- In a prosthetic finger's drive, this piece travels 12.6 mm along a screw and pulls a link.
- Screw: hardened steel, M4 × 0.75. Its axis is the datum.
- Housing: aluminium, with a flat roof and floor 3.33 mm above and below the axis. An 8.1 mm bore along the axis cuts a trough 4.6 mm wide into both. The floor has a slot 5.2 mm wide along the travel, with corners of 1.1 mm radius at its ends.
- The piece enters through an opening in the roof, 9.2 mm along the screw by 8.2 mm across, with corners of 1.6 mm radius. When the piece has drawn the link in fully, the opening reaches from 6.1 mm behind the link's pin to 3.1 mm ahead of it, on the side toward which the link pulls.
- Link: 2 mm thick, with an eye of 2.2 mm radius, on a hardened 2.02 mm pin 5 mm long. The pin's centre lies 7.8 mm below the axis, under the floor.
- The link pulls along the screw with up to 830 N at rest, and 75 N while moving.
- Greased; 4,000 a year.

The link pulls 7.8 mm off the screw's axis, so the nut tries to tilt. Its head is made as long as the roof's opening allows, 9 mm, and roof and floor then hold the tilt with 830 × 7.8 / 9 = 720 N each. A shorter head would raise that force. The pull lifts the head's front end, and under the opening only 1.4 mm of that end is still beneath the roof. There the roof bears on just 4.5 mm² of the head, both sides together. The centres of the roof's and the floor's forces then lie about 7 mm apart, and each force grows to 830 × 7.8 / 7 = 925 N, or 205 N/mm² on the roof. Half-hard brass bar, which yields at about 300 N/mm², bears that; soft bar, at about 125, would not. The head is 8 mm wide and 6.6 mm high, with 0.03 mm of play above and below. At each side it bears on 1.7 mm of roof and 1.4 mm of floor, beside the trough and the slot.

Brass runs well on hardened steel and, with grease, on the aluminium housing, and it mills and taps easily.

Below the head, a fork 6 mm long and 5 mm wide hangs through the floor's slot, with 0.1 mm to spare at each side. The head keeps the nut from turning: it meets roof and floor after 0.4°, before the fork meets the slot. A 2.2 mm slit takes the link and leaves two cheeks of 1.4 mm. The pin is pressed into 2 mm holes, with a lead-in on one side. The upright corners are rounded like those that the cutter leaves in the housing, 1.6 mm on the head and 1.1 mm on the fork; a square head would not pass the opening.

CAD program (CadQuery, mm):

```python
"""Drive nut. Its head slides in the housing; its fork hangs through the floor."""

import cadquery as cq

PIN = 2
LEAD_IN = 0.25  # chamfer at the mouth of a hole into which a pin is pressed
LINK_T = 2
NUT_DROP = 7.8
FINGER_SCREW = (4, 0.75, 22.5, 3)
NUT_L = 9
NUT_W = 8
NUT_TOP = 3.3
NUT_FORK_L = 6
NUT_FORK_W = 5

NUT_END, FORK_DEPTH = NUT_DROP + 2.3, 4.9

fork = cq.Workplane("XY").rect(NUT_FORK_L, NUT_FORK_W).extrude(-NUT_END).edges("|Z").fillet(1.1)
slot = cq.Workplane("XY", origin=(0, 0, -NUT_END)).box(2 * NUT_L, LINK_T + 0.2, 2 * FORK_DEPTH)

nut = (
    cq.Workplane("XY")
    .box(NUT_L, NUT_W, 2 * NUT_TOP)
    .edges("|Z")
    .fillet(1.6)
    .union(fork)
    .cut(slot)
)

# A reamed cross hole, with a lead-in in the face from which its pin is pressed in.
nut = nut.copyWorkplane(cq.Workplane("ZX", origin=(0, NUT_FORK_W / 2, -NUT_DROP))).cskHole(PIN, PIN + 2 * LEAD_IN, 90)

# The finger screw's hole, with a 90 degree countersink.
nut = nut.faces("<X").workplane(origin=(0, 0, 0)).cskHole(FINGER_SCREW[0], FINGER_SCREW[0] + 0.4, 90)

result = nut
```
